Where a moving cable loop comes onto a robot's lower arm, a bracket must hold the 32 mm thick bundle clear of the arm's flat face, leaning 40° away from it. Two M5 screws, 14 mm apart in line with the bundle, hold the bracket; from the one nearer the loop, the seat for the clips is centred 48 mm along and 32 mm off the face, and carries two clips 19 mm apart, each with one M6 screw 26.5 mm to the side of the bundle's axis. The loop weighs about 1.5 kg and can pull with 45 N in any direction as the joint swings, in welding spatter, and 1,000 brackets are needed a year.

One bend of 40° gives the lean, so a laser-cut strip folded on the brake is enough. I take S355 plate, 4.76 mm thick. That thickness gives the M6 threads nearly five turns, and no loose nuts are needed behind the clips.

The strip is 18 mm wide at the screws. The loop pulls at the outer clip, where the bundle's axis is about 68 mm from the nearer screw. There 45 N makes 3.1 N m, and beside the screw hole 3,060/(12.5 × 4.76²/6) = 65 MPa, so the thread and not the strength sets the plate. Past the bend the blank widens to one side only, where the clip screws stand.

The inside radius is two thicknesses, 9.5 mm. The edge of the nearer M5 hole stays about 9 mm from the start of the bend, so folding does not pull it oval. The clip threads are cut in a jig, and paint protects the steel.

The model, in build123d:

```python
"""Harness bracket.

The side that lies on the arm's face is z = 0, and x runs toward the loop. The screw nearer the loop stands at x = -12.
BRACKET_CLIPS is the middle of the clips' seat in the flat blank, before the bend.
"""

import math
from collections import namedtuple
from build123d import *

PITCH = {3: 0.5, 4: 0.7, 5: 0.8, 6: 1, 8: 1.25, 10: 1.5, 12: 1.75, 14: 2, 16: 2}
POINTED = 25  # the largest pointed drill and reamer; larger holes take a flat drill and the boring head


def polar(radius, angle):
    return radius * math.cos(math.radians(angle)), radius * math.sin(math.radians(angle))


def grid(xs, ys):
    return [(x, y) for x in xs for y in ys]


def belt(circles, plane=Plane.XY, inset=0):
    """The face inside a belt laid anticlockwise round circles (x, y, r); one with a negative r presses in from outside."""
    circles = [(Vector(x, y), r - inset) for x, y, r in circles]
    normals = [math.degrees(math.atan2((b - a).Y, (b - a).X) - math.acos((ra - rb) / (b - a).length)) for (a, ra), (b, rb) in zip(circles, circles[1:] + circles[:1])]
    edges = []
    for k, (centre, r) in enumerate(circles):
        come, go, (after, after_r) = normals[k - 1], normals[k], circles[(k + 1) % len(circles)]
        turn = (go - come) % 360 if r > 0 else -((come - go) % 360)
        edges.append(Edge.make_three_point_arc(*(centre + Vector(polar(r, a)) for a in (come, come + turn / 2, go))))
        edges.append(Edge.make_line(centre + Vector(polar(r, go)), after + Vector(polar(after_r, go))))
    return plane * Face(Wire(edges))


def block(x0, x1, y0, y1, z0, z1):
    return Solid.make_box(x1 - x0, y1 - y0, z1 - z0, Plane((x0, y0, z0)))


def turned(profile, plane=Plane.XY):
    """A profile of (radius, height) revolved about the plane's normal."""
    with BuildPart() as part:
        with BuildSketch(Plane(plane.origin, x_dir=plane.x_dir, z_dir=-plane.y_dir)):
            Polygon(*profile, align=None)
        revolve(axis=Axis(plane.origin, plane.z_dir))
    return part.part


def stepped(start, outside, inside=(), edge=0.4):
    """A turned profile from steps (diameter, up to) or cones (diameter, diameter, up to). Its square corners get a lead-in chamfer, save at small drilled holes."""
    def side(steps):
        starts = [start] + [step[-1] for step in steps]
        return [point for step, z in zip(steps, starts) for point in ((step[0] / 2, z), (step[-2] / 2, step[-1]))]

    points = side(outside) + side(inside or [(0, outside[-1][-1])])[::-1]
    points = [Vector(p) for k, p in enumerate(points) if p != points[k - 1]]
    points = [p for k, p in enumerate(points) if p.X or points[k - 1].X or points[(k + 1) % len(points)].X]
    profile = []
    for before, here, after in zip(points[-1:] + points, points, points[1:] + points[:1]):
        come, go = here - before, after - here
        square = edge and here.X > 4 * (come.Y < 0 or go.Y < 0) and come.normalized().cross(go.normalized()).Z > 0.999 and min(come.length, go.length) > 2.2 * edge
        profile += [here - come.normalized() * edge, here + go.normalized() * edge] if square else [here]
    return [(round(p.X, 4), round(p.Y, 4)) for p in profile]


Cut = namedtuple("Cut", "kind plane spots size depth more")


def tapped(plane, spots, size, depth, spare=3):
    """Threads of that depth, drilled so many pitches deeper."""
    return Cut("tap", plane, spots, size, depth, depth + spare * PITCH[size])


def pilot_d(cut):
    """The drill that goes before a tap or a reamer."""
    return {"tap": round(cut.size - PITCH.get(cut.size, 0) + 0.01, 1), "ream": round(cut.size, 1) - (0.2 if cut.size <= 13 else 0.5)}.get(cut.kind, cut.size)


def cutters(cuts):
    """The solids that these features take away. Drills up to 25 leave a point of 140 degrees."""
    solids = []
    for cut in cuts:
        kind, plane, spots, size, depth, more = cut
        if kind == "face":
            shape = block(*size, -depth, 0)
        elif kind == "pocket":
            shape = Solid.extrude(belt(size), (0, 0, -depth))
        elif kind == "slot":
            shape = Solid.extrude(belt([(x, y, more / 2) for x, y in size]), (0, 0, -depth))
        elif kind == "groove":
            shape = turned(stepped(-depth, [(size + more, 0)], [(size - more, 0)], edge=0)).solid()
        else:
            r = size / 2
            pilot = pilot_d(cut) / 2
            point = pilot * math.tan(math.radians(20)) * (2 * pilot <= POINTED)
            if kind == "bore":
                wall = [(r + more, 0), (r, -more)][:2 if more else 1] + [(r, -depth), (0, -depth)]
            elif kind == "drill":
                wall = [(r, 0), (r, -depth), (0, -depth - point)]
            else:
                wall = [(r, 0), (r, -depth), (pilot, -depth), (pilot, -more), (0, -more - point)]
            shape = turned([(0, 0), *wall]).solid()
        solids += [shape.moved(plane.location * Pos(x, y)) for x, y in spots]
    return solids


Sheet = namedtuple("Sheet", "thickness outline holes bends")
BEND_RADIUS, K_FACTOR = 2, 0.43


def allowance(thickness, angle=90):
    return math.radians(abs(angle)) * thickness * (BEND_RADIUS + K_FACTOR)


def flat_blank(sheet):
    with BuildSketch() as flat:
        Polygon(*[corner[:2] for corner in sheet.outline], align=None)
        for x, y, r in sheet.outline:
            if r:
                fillet(flat.vertices().sort_by_distance((x, y, 0))[0], r)
        for x, y, d in sheet.holes:
            with Locations((x, y)):
                Circle(d / 2, mode=Mode.SUBTRACT)
    return flat.face()


def fold(thickness, bend):
    """The bend's first edge as a plane, its axis, and the move that it gives the flange."""
    start, end, angle = Vector(bend[0]), Vector(bend[1]), bend[2]
    along = (end - start).normalized()
    left = Vector(0, 0, 1).cross(along) * allowance(thickness, angle)
    axis = Axis(start - left / 2 + Vector(0, 0, thickness * (BEND_RADIUS + 1 if angle > 0 else -BEND_RADIUS)), along * math.copysign(1, angle))
    return Plane(start - left / 2, x_dir=along, z_dir=left), axis, Pos(axis.position) * Location((0, 0, 0), tuple(axis.direction), abs(angle)) * Pos(-axis.position - left)


def sheet_piece(sheet):
    with BuildPart() as part:
        extrude(flat_blank(sheet), sheet.thickness, dir=(0, 0, 1))
        for bend in sheet.bends:
            edge, axis, move = fold(sheet.thickness, bend)
            tab = part.part.split(edge, Keep.TOP)
            tab = ShapeList(tab if isinstance(tab, list) else tab.solids()).sort_by_distance(edge.origin)[0]
            add(tab, mode=Mode.SUBTRACT)
            revolve(tab.faces().sort_by(Axis(edge.origin, edge.z_dir))[0], axis, abs(bend[2]))
            add(tab.split(edge.offset(allowance(sheet.thickness, bend[2])), Keep.TOP).moved(move))
    return part.part


TRUNK_CLIP = 31
CLIP_LEG = 11
CLIP_PITCH = 19
CLIP_SCREW = 14


def clip_spots(d):
    """The screws of a pair; the bundle lies along x."""
    return grid((-CLIP_PITCH / 2, CLIP_PITCH / 2), (d / 2 + CLIP_LEG,))


def clip_holes(face, d, depth=CLIP_SCREW):
    return tapped(face, clip_spots(d), 6, depth)


BRACKET_HOLES = [(-26, 0), (-12, 0)]
STAY_T = 4.76
BRACKET_CLIPS = 47
HARNESS_BRACKET = Sheet(STAY_T, [(-34, -9, 3), (BRACKET_CLIPS + 18, -9, 3), (BRACKET_CLIPS + 18, 34, 5), (BRACKET_CLIPS - 18, 34, 5), (14, 9, 4), (-34, 9, 3)], [(x, y, 5.5) for x, y in BRACKET_HOLES], [((4, 9), (4, -9), 40)])
BRACKET_CLAMP = Plane(fold(STAY_T, HARNESS_BRACKET.bends[0])[2] * Pos(BRACKET_CLIPS, 0, STAY_T))
BRACKET_CUTS = [clip_holes(BRACKET_CLAMP, TRUNK_CLIP, 7)]
sheet = HARNESS_BRACKET
cuts = BRACKET_CUTS

with BuildPart() as part:
    add(sheet_piece(sheet))
    add(cutters(cuts), mode=Mode.SUBTRACT)

result = part.part
```
